A servo motor must be held beside a reducer so that their belt can be fitted and tightened. The belt is a closed loop and wants the two axes 102 mm apart. Only the motor's pulley has flanges; the reducer's is plain and open below, so the loop slips onto it last. Measured from the reducer's axis along the line to the motor, the carriage above offers M4 threads at 47 mm, ±31 across, and at 54 mm, ±11 across, in the roof of a recess 80 mm wide. The motor stands outside the carriage, level with that roof, shaft down; it has a 60 mm square flange, a 50 mm pilot 3 mm high and four M5 clearance holes on a 70 mm circle. The belt runs 23.5 mm below the roof's level and pulls on the shaft with up to about 200 N. One robot uses one, so 150 a year.

A flat plate under the recess roof brings the motor to the right level with no bends. I laser it from 5 mm stainless 304 and tap it for the motor's four M5 screws, which then go in from above, where a key can reach.

Four slots, 4.5 mm wide with 4 mm between end centres, let plate and motor slide along the belt. Moved inward, the motor lets the loop on; moved outward, it tightens it. The pilot hole is 50.3 mm, so the motor drops in and still stays centred.

The plate is 78 mm wide in the 80 mm recess and narrows to 64 mm past the motor. The belt's pull acts 21 mm below the plate's middle: 4.2 N m over some 74 x 5 mm of section gives 14 MPa. Beside the pilot hole only 19 mm of width is left, which would see 53 MPa if the motor's flange took no share. 304 yields at about 210 MPa, so stiffness, not strength, asks for the 5 mm.

The model, in OpenSCAD:

```openscad
// Shoulder plate.

$fn = 96;

BELT_PITCH = 5;

function pitch_r(teeth) = teeth * BELT_PITCH / 2 / PI;

// The distance between two pulleys that a stock belt of this length gives.
function span(length, small, large) =
    let (free = length - (small + large) * BELT_PITCH / 2)
    (free + sqrt(pow(free, 2) - 8 * pow(pitch_r(large) - pitch_r(small), 2))) / 4;

function mirrored(points) = concat(
    [for (p = points) [p[0], -p[1]]],
    [for (i = [len(points) - 1 : -1 : 0]) points[i]]
);

CLEAR_4 = 4.5;
SHOULDER_TEETH = [20, 32];
SHOULDER_SPAN = span(335, SHOULDER_TEETH[0], SHOULDER_TEETH[1]);
SERVO_60_PILOT = 50;
SERVO_60_BOLTS = 35;
SERVO_60_SCREW = 5;
PLATE_T = 5;
SLOT_TRAVEL = 4;
SHOULDER_SLOTS = [[47, 31], [54, 11]];
SHOULDER_PLATE = [[36, 39], [SHOULDER_SPAN + 40, 32]];
CORNER_R = 6;

module slot(travel = SLOT_TRAVEL, d = CLEAR_4) {
    hull()
        for (side = [1, -1])
            translate([side * travel / 2, 0])
                circle(d = d);
}

module plan() {
    difference() {
        offset(r = CORNER_R)
            offset(delta = -CORNER_R)
                polygon(mirrored(SHOULDER_PLATE));

        // Servo pilot and bolts
        translate([SHOULDER_SPAN, 0]) {
            circle(r = SERVO_60_PILOT / 2 + 0.15);
            for (angle = [45 : 90 : 315])
                rotate(angle)
                    translate([SERVO_60_BOLTS, 0])
                        circle(d = SERVO_60_SCREW);
        }

        // Belt tension slots
        for (p = SHOULDER_SLOTS, side = [1, -1])
            translate([p[0], side * p[1]])
                slot();
    }
}

linear_extrude(height = PLATE_T)
    plan();
```
